- Holds a glass pane inside a window of a light fader, so that film dust stays out.
- Datum: centre of the window, on the inner face of the cover.
- The cover's opening is 37 x 31 mm, and none of it may be blocked.
- The pane is 42 x 36 x 1.75 mm, with 3 mm corner radii. A silicone frame, 42.2 x 36.2 mm and 1.5 mm thick, lies between pane and cover and seals when squeezed by 20 %.
- M2.5 countersunk screws come through the cover 24.5 mm along and 15.5 mm across from the centre, and reach 3.5 mm past its inner face.
- Room: 60 x 43 mm, and 4.5 mm deep before the shutter mechanism begins.
- 50 a year.

With 4.5 mm of depth there is no space for nuts, so the frame itself is tapped. It is aluminium, 56 x 42 x 4 mm, and the screws end inside its thickness.

The pocket sets the squeeze. It is 2.95 mm deep: 1.75 for the glass and 1.2 for the 1.5 mm silicone. The frame is screwed down until it meets the cover, so the glass always gets the same pressure, however hard the screws are turned.

The pocket is 42.8 x 36.8 mm, 0.4 mm clear all round the glass, with a 0.3 mm chamfer to lead it in. A ledge 1.05 mm thick remains behind the pane, round a 37 x 31 mm opening.

Pocket, opening and threads are milled from the glass side; then the back is faced to thickness.

The part in FreeCAD (millimetres):

```python
"""Pane retainer."""

import FreeCAD as App
import Part
from FreeCAD import Vector

LEAD_IN = 0.3
SIDES = (-1, 1)  # either side of the window's centre
WINDOW = (37, 31, 3)  # length, width, corner radius
WINDOW_SCREWS = [(a * 24.5, b * 15.5) for a in SIDES for b in SIDES]  # from the window's centre
PANE_T = 1.75
CUSHION_SET = 1.2
RETAINER, RETAINER_T, PANE_POCKET = (56, 42, 3), 4, (42.8, 36.8, 3.2)
PANE_POCKET_H = PANE_T + CUSHION_SET


def rounded_block(length, width, radius, height):
    """A block with rounded upright corners, centred on the origin, its top at z = 0."""
    block = Part.makeBox(length, width, height, Vector(-length / 2, -width / 2, -height))
    uprights = [e for e in block.Edges if e.BoundBox.ZLength > height / 2]
    return block.makeFillet(radius, uprights)


retainer = rounded_block(*RETAINER, RETAINER_T)
retainer = retainer.cut(rounded_block(*WINDOW, RETAINER_T))
retainer = retainer.cut(rounded_block(*PANE_POCKET, PANE_POCKET_H))

# the pocket's rim on the top face
rim = [
    e
    for e in retainer.Edges
    if abs(e.CenterOfMass.z) < 0.01
    and abs(e.CenterOfMass.x) < PANE_POCKET[0] / 2 + 0.01
    and abs(e.CenterOfMass.y) < PANE_POCKET[1] / 2 + 0.01
]
retainer = retainer.makeChamfer(LEAD_IN, rim)

screws = [Part.makeCylinder(2.5 / 2, RETAINER_T, Vector(x, y, -RETAINER_T)) for x, y in WINDOW_SCREWS]
retainer = retainer.cut(screws)

result = retainer
Part.show(result)
```
